Job: carry the front right foot of a delivery drone on the corner of its belly, and pass landing loads into the frame inside. 100 a year, in plain view, outdoors.

Datum: x aft from the rotors' centre, y right, z from the ground.
- Hull skin: loft through superellipses, given as z/front x/rear x/half width/exponent: 48/−270/240/150/3.9, 62/−284/256/159/3.7, 90/−303/286/170/3.3. Its floor is flat at z 48, and its outer edge is rounded 8 mm into the sides.
- A cargo arch crosses the belly. The hull's edge along it is rounded, 14 mm at the floor and 8 mm up the sides. Stay ahead of the plane through x −196, z 30 and x −155, z 112.
- Frame: M4 screws from below, through the floor, at (−232, 75), (−210, 104) and (−229, 104).
- Foot: seats at z 44, centred on (−242, 135), 30 mm long in x, with two M4 screws at y 127 and 143. They will be undone often.
- Load: 1 kN upward through the foot in a hard landing.

The foot's screws lie outside the belly: at y 127 the floor's edge is at x −226, and they are at −242. So the stub can't be a plain spacer. It is a boot that wraps the hull's corner up to z 82 and is bonded to it, with a tongue just under 4 mm thick below the floor for the three frame screws.

This shape has to fit a curved skin at 100 a year, so it is sintered in PA12 and painted. It is hollow, with 2.5 mm side walls, ahead of and behind a 12 mm rib over the foot's seat, which takes the push straight up. The hollows open toward the hull, which lets the powder out.

The boot is drawn against a hull with sharp edges at the arch and round the floor. The real edges are rounded, which leaves a groove between boot and hull: about 8 mm wide at the arch, and still some 1 mm where it reaches the rear hollow. From there it follows the floor's outer edge, some 1 mm deep, past both hollows to the front of the boot. Water would get in at both ends, so the groove is filled along its whole length with white sealant that is safe on polycarbonate, the hull's material. It is laid on the hull's rounded edges just before the boot is pressed on, because the stretch past the hollows can't be reached afterwards. What comes out at the arch and the front is wiped flush.

Lands 12 mm across meet the floor at the frame screws, so tightening doesn't squeeze out the glue. Holes 5 mm wide and 9.5 deep take threaded inserts for the foot. I estimate about 40 MPa in the tongue at 1 kN, against some 48 for the material. That is close, and needs a drop test.

The model, in CadQuery:

```python
"""Stub front right."""

import math
import cadquery as cq

WATERLINES = [
    (48, -270, 240, 150, 3.9),
    (62, -284, 256, 159, 3.7),
    (90, -303, 286, 170, 3.3),
    (125, -324, 320, 180, 3),
    (160, -337, 344, 189, 2.75),
    (195, -328, 349, 198, 2.68),
    (230, -303, 326, 205, 2.88),
    (256, -268, 292, 195, 2.7),
    (277, -222, 254, 168, 2.4),
    (292, -173, 200, 140, 2.3),
    (302, -130, 144, 116, 2.15),
    (309, -98, 98, 98, 2),
]
FLOOR_Z = WATERLINES[0][0]
BOND = 0.15  # glue line
ARCH = [(-196, 30), (-155, 112), (112, 112), (163, 30)]  # x, z
ARCH_R = 30
LEG_CENTRE, LEG_HALF_PITCH, FOOT_Y = -15, 227, 135
FOOT_H = 44
FOOT_SCREW_Y = 8
STUB_X = (-263, -152)
STUB_Y, STUB_TOP, STUB_R = (64, 167), 82, 26
BULKHEAD_X, SIDE_Y = 207, 114
TAB_HOLE = 10
BULKHEAD_FOOT_TAB = (62, 90, [75])
SIDE_FOOT_TAB = (187, 222, [195, 214])
BOTTOM = (True, True, False)

STUB_SCREWS = [(LEG_CENTRE - BULKHEAD_X - TAB_HOLE, y) for y in BULKHEAD_FOOT_TAB[2]]
STUB_SCREWS += [(LEG_CENTRE - x, SIDE_Y - TAB_HOLE) for x in SIDE_FOOT_TAB[2]]


def polar(radius, degrees):
    return radius * math.cos(math.radians(degrees)), radius * math.sin(math.radians(degrees))


def waterline(z, nose, tail, half_width, fullness, count=32):
    points = []
    for k in range(count):
        c, s = polar(1, 360 * k / count)
        r = (abs(c) ** fullness + abs(s) ** fullness) ** (-1 / fullness)
        points.append(cq.Vector((nose + tail) / 2 + (tail - nose) / 2 * r * c, half_width * r * s, z))
    return points


def fuselage(inset):
    """The loft through the waterlines, so far under the outer skin."""
    lines = [waterline(*row) for row in WATERLINES]
    sections = []
    for below, line, above in zip(lines[:1] + lines, lines, lines[1:] + lines[-1:]):
        points = []
        for k, point in enumerate(line):
            steps = (point - below[k], above[k] - point)
            up = sum((step.normalized() for step in steps if step.Length > 0), cq.Vector())
            moved = point - (line[(k + 1) % len(line)] - line[k - 1]).cross(up).normalized() * inset
            if line is below or line is above:  # floor and crown stay flat
                moved = moved + up * ((point.z + (inset if line is below else -inset) - moved.z) / up.z)
            points.append(moved)
        edge = cq.Edge.makeSpline(points, periodic=True, parameters=list(range(len(points) + 1)))
        sections.append(cq.Wire.assembleEdges([edge]))
    return cq.Solid.makeLoft(sections)


def arch():
    return (
        cq.Workplane("XZ")
        .polyline(ARCH)
        .close()
        .extrude(250, both=True)
        .edges("|Y and >Z")
        .fillet(ARCH_R)
    )


def leg_stub():
    """The boot on a right-hand corner of the belly; its tongue lies under the corner of the frame."""
    (x0, x1), (y0, y1) = STUB_X, STUB_Y
    centre = ((x0 + x1) / 2, (y0 + y1) / 2)
    foot_x = LEG_CENTRE - LEG_HALF_PITCH
    stub = (
        cq.Workplane(origin=(*centre, FOOT_H))
        .box(x1 - x0, y1 - y0, STUB_TOP - FOOT_H, centered=BOTTOM)
        .edges("|Z")
        .fillet(STUB_R)
        .faces(">Z")
        .edges()
        .fillet(12)
        .faces("<Z")
        .edges()
        .fillet(4)
    )

    # hollow on both sides of the foot's seat
    hollow_z, hollow_h = FLOOR_Z + 0.5, STUB_TOP - FLOOR_Z - 9
    hollow = (
        cq.Workplane(origin=(*centre, hollow_z))
        .box(x1 - x0 - 5, y1 - y0 - 5, hollow_h, centered=BOTTOM)
        .edges("|Z")
        .fillet(STUB_R - 2.5)
        .cut(cq.Workplane(origin=(foot_x, FOOT_Y, hollow_z)).box(12, 200, hollow_h, centered=BOTTOM))
        .cut(
            cq.Workplane(origin=(LEG_CENTRE, FOOT_Y, hollow_z))
            .box(2 * LEG_HALF_PITCH - 104, 200, hollow_h, centered=BOTTOM)
        )
    )
    stub = stub.cut(hollow).cut(arch())
    stub = stub.cut(cq.Workplane(obj=fuselage(-BOND)))  # sealant fills the groove along the hull's rounded edges

    foot = cq.Workplane(origin=(0, 0, FOOT_H))
    screws = foot.pushPoints(STUB_SCREWS)
    stub = stub.union(screws.circle(6).extrude(FLOOR_Z - FOOT_H))  # lands that bridge the glue line
    stub = stub.cut(screws.circle(2.25).extrude(10, both=True))
    inserts = [(foot_x, FOOT_Y + side * FOOT_SCREW_Y) for side in (-1, 1)]
    stub = stub.cut(foot.pushPoints(inserts).circle(2.5).extrude(9.5))  # M4 heat-set inserts
    return cq.Workplane(obj=max(stub.solids().vals(), key=lambda solid: solid.Volume()))


result = leg_stub()
```
